- The cap is the driven socket of a tumbler turner: a plastic tube is pushed into it by hand, turns with it, and is pulled out again without tools.
- Datum: front end of the coupling behind it, on the axis.
- Coupling: 13 mm hexagon, corners chamfered over 0.7 mm, with an M4 thread 9 mm deep in its end.
- A fixed board, with a 22 mm hole round the coupling, ends 4.5 mm behind the datum. The cap must not rub on it.
- Tube: 20.0 to 20.2 mm outside, depending on the lot, 16 mm bore, cut square.
- The tube is pushed in with 60 to 100 N. The joint must then pass the motor's 0.5 N m, in either direction.
- Indoors, 3 rpm, 24 hours at a time.
- Yearly need: 20,000.

Pipe that varies by 0.2 mm rules out a straight socket, so this one tapers 1 degree a side, from 19.8 mm at the floor to 20.4 mm at the mouth. With friction of 0.35 it passes about 9.5 N mm per newton of push: 55 N is enough for the motor. This is to be tested.

- **Depth 17 mm:** with the socket 0.1 mm small, the largest pipe first touches 14.3 mm above the floor. A push that squeezes the joint by 0.08 mm takes it down to 12 mm, with 5 mm inside.
- **Drive:** a hexagon recess, 13.2 mm across flats and 2 mm deep, takes the torque. A 4.5 mm hole lets an M4 screw clamp the 2 mm of floor left there. The pipe's bore passes over the screw's head.
- **Clearance:** the back face stays 2.5 mm off the board.
- **Process:** injection moulded PVC. Socket, recess and hole all lie along the pull. The outside has 2 degrees of draft, and the 28.5 mm rim carries parting line and gate. Up to the rim, the side wall is 2.5 to 2.7 mm. Rigid PVC cracks from sharp notches, so the corners round the socket's floor and under the rim have a 0.6 mm radius, about a quarter of the wall. The rim's back edge is rounded alike. Even in a socket 0.1 mm large, the smallest pipe stops 0.6 mm above the floor, where the radius ends.

The part in CadQuery (millimetres):

```python
"""Cap. z = 0 is its back face, 2 mm behind the coupling's front end; the mouth faces +z."""

from math import cos, radians, tan
import cadquery as cq

hex_af = 13
cap_l, cap_d, cap_draft, cap_edge_r = 21, 24.5, 2, 1
rim_d, rim_l = 28.5, 2.5
cap_floor, cap_inside_r = 4, 0.6
socket_d, socket_taper, socket_lead = 19.8, 1, 0.6  # taper socket for 20 mm metric pipe: 19.8 at the floor, 20.4 at the mouth
key_af, key_l = hex_af + 0.2, 2  # hexagon recess that takes the torque
cap_hole_d = 4.5

rim_z = cap_l - rim_l
neck_r = cap_d / 2 + rim_z * tan(radians(cap_draft))
mouth_z = cap_l - socket_lead
mouth_r = socket_d / 2 + (mouth_z - cap_floor) * tan(radians(socket_taper))

cap = (
    cq.Workplane("XZ")
    .polyline([
        (cap_hole_d / 2, 0), (cap_d / 2, 0), (neck_r, rim_z), (rim_d / 2, rim_z), (rim_d / 2, cap_l),
        (mouth_r + socket_lead, cap_l), (mouth_r, mouth_z), (socket_d / 2, cap_floor), (cap_hole_d / 2, cap_floor),
    ])
    .close()
    .revolve(360, (0, 0, 0), (0, 1, 0))
    .faces("<Z").edges(cq.selectors.RadiusNthSelector(-1)).fillet(cap_edge_r)
    .faces("+Z").faces("<Z").edges(cq.selectors.RadiusNthSelector(-1)).fillet(cap_inside_r)  # round the socket's floor
    .faces("-Z").faces(">Z").edges().fillet(cap_inside_r)  # under the rim, and the rim's back edge
)
key = cq.Workplane("XY").polygon(6, key_af / cos(radians(30))).extrude(key_l)

result = cap.cut(key)
```
